This is the frame of a cane's handle. A softer skin of plain polypropylene, about 2 mm thick, will be moulded over it to form the grip. Only the neck's lowest 18 mm and the strap's eye stay bare. Datum: the tube's axis and the handle's lower end. A 22 x 1 mm aluminium tube enters 36 mm from below. Its end has a 0.3 mm chamfer outside and a half-round notch, from a 6.2 mm hole, on the side under the grip, and the handle must neither turn nor pull off. The finished grip arches from 22 mm behind the axis to about 109 mm in front (104 mm at the height of the strap's eye), and is about 25 mm wide and 30 mm high. Its top is 63 mm up. A doubled 1.4 mm strap cord needs an eye at the far end, 107.5 mm out and 37 mm up, clear of the skin. The user leans with 1,000 N, up to 50 mm from the axis. The shop has no gas-assisted moulding. 100,000 a year.

Leaning 50 mm out puts 50 N·m into the socket, so the frame is moulded in 30% glass-filled polypropylene. It is stiff, and the skin's polypropylene fuses with it.

A solid spine would be over 20 mm thick and cool badly. I cut three slots into each side, leaving a 3.2 mm web and fins of about the same thickness. The skin's melt fills the slots, and three 2.8 mm holes through the web let its two sides join.

The socket holds the tube by eight straight ribs, 21.8 mm across, with no glue. Between them the wall has half a degree of draft, so the slide pulls out. The tube's end bears on a shoulder with about 24 MPa, and a half-round key fills its notch. Above it the socket closes in a cone, which ties the spine's back to the socket. Its wall grows from 3 mm at the foot to about 4 mm, with about 4.5 mm over the top.

The neck is 29.3 mm across, with a 30 mm bead at its mouth. A 3 mm lug carries a 3.4 mm eye for the cord.

The model, in FreeCAD:

```python
"""Handle core. First shot: the neck with the tube's socket, a finned spine and the strap's eye."""

from math import asin, cos, radians, sin, tan
import FreeCAD as App
import Part
from FreeCAD import Vector

DRAFT = 1
PLAY, LEAD_IN = 0.25, 0.5  # of the key in the tube's notch; of the small ramps at socket, bead and neck
UPPER_D = 22
HOLE_D = 6.2
GRIP = [
    ((-15, 18), (0, 15, 18), (15, 18)),
    ((-15.5, 26), (0, 15, 22.5), (15.2, 19.5)),
    ((-17, 34), (0.5, 15, 27), (15.5, 21)),
    ((-20, 43), (1.5, 15, 31), (16, 22.5)),
    ((-21.5, 51), (3, 14.9, 34), (17, 24)),
    ((-21.5, 56), (4.5, 14.8, 36), (18, 25)),
    ((-19.5, 57.5), (6, 14.7, 37.5), (19, 25.7)),
    ((-14, 56.5), (8, 14.5, 39), (20.5, 26.5)),
    ((-5, 54.5), (11.5, 14.1, 40.5), (22.5, 27.2)),
    ((7, 55), (17, 13.6, 42), (25.5, 28)),
    ((20, 57), (25.5, 13, 43.5), (31, 29.5)),
    ((35, 60), (37.5, 12.6, 45.5), (40, 31.5)),
    ((50, 62.5), (51, 12.5, 47.5), (52, 33)),
    ((65, 63), (65, 12.5, 48), (65, 33.5)),
    ((80, 61.5), (78.5, 12.5, 46.5), (77, 32)),
    ((92, 58), (89, 12.3, 44), (86, 30)),
    ((103, 53), (98.5, 12, 40), (94, 27)),
]
NECK_D, NECK_H, BEAD_D, BEAD_H, BEAD_ROUND = 29.3, 18, 30, 8, 2
TAIL = App.Placement(Vector(102, 0, 37.5), App.Rotation(Vector(0, 1, 0), 19))
TAIL_R, TAIL_OVAL, TAIL_ROUND, TAIL_CROWN, TAIL_FLARE, TAIL_WAIST = 19, 0.85, 1.6, 0.8, 9, 11.5
LUG = [(102.5, 48), (96, 31.5), (110, 32), (112.5, 37)]
LUG_T, LUG_ROUND, EYE_AT, EYE_D = 3, 2.5, (107.5, 37), 3.4
SOCKET, SOCKET_ROOT_D, SOCKET_D, SOCKET_RIBS, SOCKET_RIB_W, SOCKET_PRESS = 36, 27.5, 26.5, 8, 4, 0.2  # pressed on the 22 mm cane tube
VAULT_D, VAULT_TOP_D, VAULT_H, VAULT_WALL = 19, 11.5, 12, 3  # the socket's conical roof, which ties the spine's back to it
CORE_SIZE, CORE_TAIL, CORE_TAIL_BACK = 0.85, 0.78, 2.2
CORE_WEB, SLOT_W, SLOT_DEPTH, SLOT_PITCH = 3.2, 3.6, 12, 6.8
SPINE = [(-22, 44), (0, 39.5), (14, 40.3), (28, 43.8), (62, 48.3), (85, 45), (105, 36.5)]
TIES, TIE_D = (0.5, 0.7, 0.9), 2.8  # holes along the spine, through which the grip's two sides meet

ORIGIN = Vector(0, 0, 0)
X, Y, Z = Vector(1, 0, 0), Vector(0, 1, 0), Vector(0, 0, 1)


def lean(height, angle=DRAFT):
    return height * tan(radians(angle))


def cone(bottom_r, top_r, height, z=0):
    return Part.makeCone(bottom_r, top_r, height, Vector(0, 0, z))


def tangent_arc(start, tangent, end):
    """Arc from start to end that leaves start along the unit vector tangent."""
    chord = end - start
    along = chord * (1 / chord.Length)
    middle = start + (tangent + along) * (chord.Length / 2 / (1 + tangent.dot(along)))
    return Part.Arc(start, middle, end)


def grip_side(size=1):
    """One side of the grip, lofted along its three rails; size shrinks every section."""
    rails = []
    for points in zip(*GRIP):
        rail = Part.BSplineCurve()
        rail.interpolate(
            Points=[Vector(p[0], 0, p[1]) if len(p) == 2 else Vector(*p) for p in points],
            Parameters=[float(i) for i in range(len(GRIP))],
        )
        rails.append(rail)
    sections = []
    for step in range(3 * len(GRIP) - 2):
        points = [rail.value(step / 3) for rail in rails]
        middle = Vector(points[1].x, 0, points[1].z)
        back, flank, belly = [middle + (p - middle) * size for p in points]
        # poles of a cubic through back, flank and belly, square to the middle plane at both ends
        leave = back + Vector(0, (0.85 * flank.y + 0.6 * (flank - back).Length) / 3, 0)
        arrive = belly + Vector(0, 1.7 * flank.y / 3, 0)
        poles = [back, leave, flank * 2 - (leave + arrive) * 0.5, arrive, belly]
        section = Part.BSplineCurve()
        section.buildFromPolesMultsKnots(poles, [4, 1, 4], [0.0, 1.0, 2.0], False, 3)
        sections.append(Part.Wire([section.toShape()]))
    return Part.makeLoft(sections, False, False, False, 8).Faces[0]


def grip_body(size=1):
    side = grip_side(size)
    ends = [
        Part.Face(Part.Wire([edge, edge.mirror(ORIGIN, Y)]))
        for edge in sorted(side.Edges, key=lambda e: e.Length)[:2]
    ]
    skin = Part.makeCompound([side, side.mirror(ORIGIN, Y), *ends])
    skin.sewShape()
    return Part.Solid(skin.Shells[0])


def tail_flange(size=1):
    rim_y = TAIL_R - TAIL_ROUND
    crown_x = TAIL_ROUND + TAIL_CROWN
    crown_r = (rim_y**2 + TAIL_CROWN**2) / (2 * TAIL_CROWN)
    half = asin(rim_y / crown_r) / 2

    def rim(angle):
        return Vector(TAIL_ROUND * cos(radians(angle)), rim_y + TAIL_ROUND * sin(radians(angle)), 0)

    foot, crown = Vector(-TAIL_FLARE, 0, 0), Vector(crown_x, 0, 0)
    waist = Vector(-TAIL_FLARE, TAIL_WAIST, 0)
    outline = [
        Part.LineSegment(foot, crown),
        Part.Arc(crown, Vector(crown_x - crown_r * (1 - cos(half)), crown_r * sin(half), 0), rim(0)),
        Part.Arc(rim(0), rim(72.5), rim(145)),
        tangent_arc(rim(145), Vector(-sin(radians(145)), cos(radians(145)), 0), waist),
        Part.LineSegment(waist, foot),
    ]
    tail = Part.Face(Part.Wire([curve.toShape() for curve in outline])).revolve(ORIGIN, X, 360)
    oval = App.Matrix()
    oval.scale(size, size * TAIL_OVAL, size)
    return tail.transformGeometry(oval)


def neck_outside():
    bead_start = Vector(BEAD_D / 2 - BEAD_ROUND, 0, 0)
    bead_end = Vector(BEAD_D / 2, 0, BEAD_ROUND)
    wall = Part.makePolygon([
        bead_end,
        Vector(BEAD_D / 2, 0, BEAD_H - LEAD_IN),
        Vector(NECK_D / 2, 0, BEAD_H),
        Vector(NECK_D / 2, 0, NECK_H),
        Vector(SOCKET_ROOT_D / 2, 0, NECK_H + LEAD_IN),
        Vector(SOCKET_D / 2, 0, SOCKET + VAULT_WALL / 2),
        Vector(0, 0, SOCKET + VAULT_WALL),
        ORIGIN,
    ])
    outline = Part.Wire([
        Part.LineSegment(ORIGIN, bead_start).toShape(),
        tangent_arc(bead_start, X, bead_end).toShape(),
        *wall.Edges,
    ])
    return Part.Face(outline).revolve(ORIGIN, Z, 360)


def lug():
    outline = Part.makePolygon([Vector(x, -LUG_T / 2, z) for x, z in [*LUG, LUG[0]]])
    plate = Part.Face(outline).extrude(Vector(0, LUG_T, 0))
    corners = [
        edge for edge in plate.Edges
        if edge.BoundBox.YLength > LUG_T / 2 and edge.BoundBox.XMin > EYE_AT[0]
    ]
    eye = Part.makeCylinder(EYE_D / 2, 2 * LUG_T, Vector(EYE_AT[0], -LUG_T, EYE_AT[1]), Y)
    return plate.makeFillet(LUG_ROUND, corners).cut(eye)


def socket():
    """The room for the upper tube: straight ribs grip it, the wall between them has draft, and a key enters its notch."""
    rib = Part.makeBox(
        SOCKET_RIB_W, SOCKET_RIB_W, SOCKET, Vector((UPPER_D - SOCKET_RIB_W) / 2, -SOCKET_RIB_W / 2, 0)
    ).cut(Part.makeCylinder((UPPER_D - SOCKET_PRESS) / 2, SOCKET))
    ribs = [rib.rotated(ORIGIN, Z, 360 / SOCKET_RIBS * i) for i in range(SOCKET_RIBS)]
    key = Part.makeCylinder((HOLE_D - PLAY) / 2, UPPER_D, Vector(0, 0, SOCKET), X)
    return (
        cone(UPPER_D / 2 + lean(SOCKET, DRAFT / 2), UPPER_D / 2, SOCKET)
        .cut(Part.makeCompound(ribs))
        .cut(key)
        .fuse(Part.makeCylinder(VAULT_D / 2, SOCKET))
        .fuse(cone(VAULT_D / 2, VAULT_TOP_D / 2, VAULT_H, SOCKET))
        .fuse(cone(UPPER_D / 2 + LEAD_IN, UPPER_D / 2 - LEAD_IN, 4 * LEAD_IN))
        .removeSplitter()
    )


def core_outside():
    spine = Part.BSplineCurve()
    spine.interpolate([Vector(x, 0, z) for x, z in SPINE])
    line = spine.toShape()
    path = Part.Wire([line])

    start = line.valueAt(line.FirstParameter)
    up = line.tangentAt(line.FirstParameter).cross(Y)
    inner, outer = CORE_WEB / 2, CORE_WEB / 2 + SLOT_DEPTH
    root, mouth = SLOT_W / 2 - lean(SLOT_DEPTH), SLOT_W / 2
    slots = []
    for side in (-1, 1):
        for y in (-SLOT_PITCH, 0, SLOT_PITCH):
            corners = [
                (side * inner, y - root), (side * outer, y - mouth), (side * outer, y + mouth), (side * inner, y + root)
            ]
            points = [start + Y * across + up * height for across, height in corners]
            slots.append(path.makePipeShell([Part.makePolygon([*points, points[0]])], True, False))
    slots = Part.makeCompound(slots).cut(
        cone(VAULT_D / 2 + VAULT_WALL, VAULT_TOP_D / 2 + VAULT_WALL, VAULT_H + 2 * VAULT_WALL, SOCKET)
    )

    tie_points = [line.valueAt(line.getParameterByLength(along * line.Length)) for along in TIES]
    ties = Part.makeCompound([
        Part.makeCylinder(TIE_D / 2, SLOT_DEPTH, Vector(p.x, -SLOT_DEPTH / 2, p.z), Y) for p in tie_points
    ])

    tail = tail_flange(CORE_TAIL)
    tail.Placement = TAIL * App.Placement(Vector(-CORE_TAIL_BACK, 0, 0), App.Rotation())
    return (
        grip_body(CORE_SIZE)
        .fuse(tail)
        .cut(slots)
        .cut(ties)
        .fuse(neck_outside())
        .fuse(lug())
    )


result = core_outside().cut(socket()).removeSplitter()
Part.show(result)
```
